Under a robotic mower, a battery bay opens downward and has to be closed against water jets, wet grass and stones, yet opened by the owner. Take the middle of the bay's mouth as datum. The mouth is 148 x 48 mm with 5 mm corners, in a flat underside. Pilot holes for 4.2 mm screws lie at (±84, ±21) and (0, ±33.5). A foam gasket, 3 mm thick and 5 mm wide, runs round the mouth and should be squeezed to 2 mm. The battery, 112 x 42 mm and 620 g, is centred at x = −15 with its underside level with the mouth. It rests on the cover through a 3 mm foam pad, and jolts of 5 g make that 30 N. The ground is about 50 mm below. 20,000 a year.

An even squeeze on the gasket matters most here. The cover is a 3 mm ABS plate, 182 x 60 mm, with two round lugs for the middle screws, so no span between screws exceeds 85 mm along the long sides. Round each screw stands a pad 2 mm high. It lands on the underside and sets the foam to 2 mm, however hard the owner tightens.

A lip 10 mm high and 2.2 mm thick enters the mouth with 0.4 mm of room. It locates the cover while the screws are started and stiffens the plate against bowing under the foam and the battery's 30 N. On three sides the same lip passes the battery with 0.4 mm to spare, and so steadies its foot; toward +x it stands 30 mm off and gives no hold.

The part is moulded, with no undercuts: lip, pads and screw holes all draw straight.

CAD program (FreeCAD, mm):

```python
"""Battery cover. z = 0 is its inner face, and z points up into the bay. The middle of the bay's mouth lies at (0, 53, 2)."""

import math
import FreeCAD as App
import Part
from FreeCAD import Vector

WALL = 3
DRAFT = 1.5
PIN_DRAFT = 0.6
ROOT_R = WALL / 4
BAY_HALF = 74
BAY_YS = (29, 77)
BAY_SCREWS = [(84, 32), (84, 74), (0, 19.5), (0, 86.5)]
FOAM_GAP = 2
COVER_LIP = 10
CLEAR = {2.9: 3.2, 3.5: 3.9, 4.2: 4.6}


def tan(degrees):
    return math.tan(math.radians(degrees))


def pairs(spots):
    """Each place and its mirror image across x = 0."""
    return [(side * x, *rest) for x, *rest in spots for side in ((1, -1) if x else (1,))]


def around(x, y, wide, long, r):
    return (x - wide / 2, x + wide / 2, y - long / 2, y + long / 2, r)


def outline(oblong, z, inset):
    """The outline of a rounded oblong (x0, x1, y0, y1, radius), counter-clockwise, drawn in by inset."""
    x0, x1, y0, y1, r = oblong
    centres = [(x1 - r, y0 + r), (x1 - r, y1 - r), (x0 + r, y1 - r), (x0 + r, y0 + r)]
    turns = []
    for k, (x, y) in enumerate(centres):
        angles = [math.radians(90 * k + a) for a in (-90, -45, 0)]
        turns.append([Vector(x + (r - inset) * math.cos(a), y + (r - inset) * math.sin(a), z) for a in angles])
    edges = []
    for turn, after in zip(turns, turns[1:] + turns[:1]):
        edges.append(Part.Arc(*turn).toShape())
        edges.append(Part.LineSegment(turn[2], after[0]).toShape())
    return Part.Wire(edges)


def block(oblong, z0, z1, inset=0, draft=DRAFT):
    """A drafted extrusion: it has the outline at z0 and narrows toward z1."""
    return Part.makeLoft([outline(oblong, z0, inset), outline(oblong, z1, inset + abs(z1 - z0) * tan(draft))], True, True)


def peg(d, z0, z1, at, draft):
    """A round boss or core pin: d across at z0, narrowing toward z1."""
    high = abs(z1 - z0)
    return Part.makeCone(d / 2, d / 2 - high * tan(draft), high, Vector(at[0], at[1], z0), Vector(0, 0, z1 - z0))


BAY = (-BAY_HALF, BAY_HALF, *BAY_YS, 5)
GASKET_HOLE = (2 * BAY_HALF, BAY_YS[1] - BAY_YS[0], 5)
GASKET = (GASKET_HOLE[0] + 10, GASKET_HOLE[1] + 10, 10)
BAY_Y = sum(BAY_YS) / 2


def lipped(plate, mouth):
    """A cover with the lip that locates it in its mouth and keeps it from bowing between its screws."""
    lip = block(mouth, 0, COVER_LIP, 0.4).cut(block(mouth, 0, COVER_LIP, 2.6, -PIN_DRAFT))
    cover = plate.fuse(lip).removeSplitter()
    x0, x1, y0, y1, _ = mouth
    # The inside corners at the root of the lip
    roots = [
        e for e in cover.Edges
        if all(abs(v.Z) < 1e-4 for v in e.Vertexes)
        and x0 < e.CenterOfMass.x < x1
        and y0 < e.CenterOfMass.y < y1
    ]
    return cover.makeFillet(ROOT_R, roots)


screws = pairs(BAY_SCREWS)
cover = lipped(block(around(0, BAY_Y, 2 * BAY_SCREWS[0][0] + 14, GASKET[1] + 2, 7), 0, -WALL), BAY)
bosses = [peg(12, 0, -WALL, at, DRAFT) for at in screws if not at[0]]
bosses += [peg(8, 0, FOAM_GAP, at, 3) for at in screws]
cover = cover.multiFuse(bosses).removeSplitter()
cover = cover.cut([peg(CLEAR[4.2], -WALL, FOAM_GAP, at, -1) for at in screws]).removeSplitter()

result = cover
Part.show(result)
```
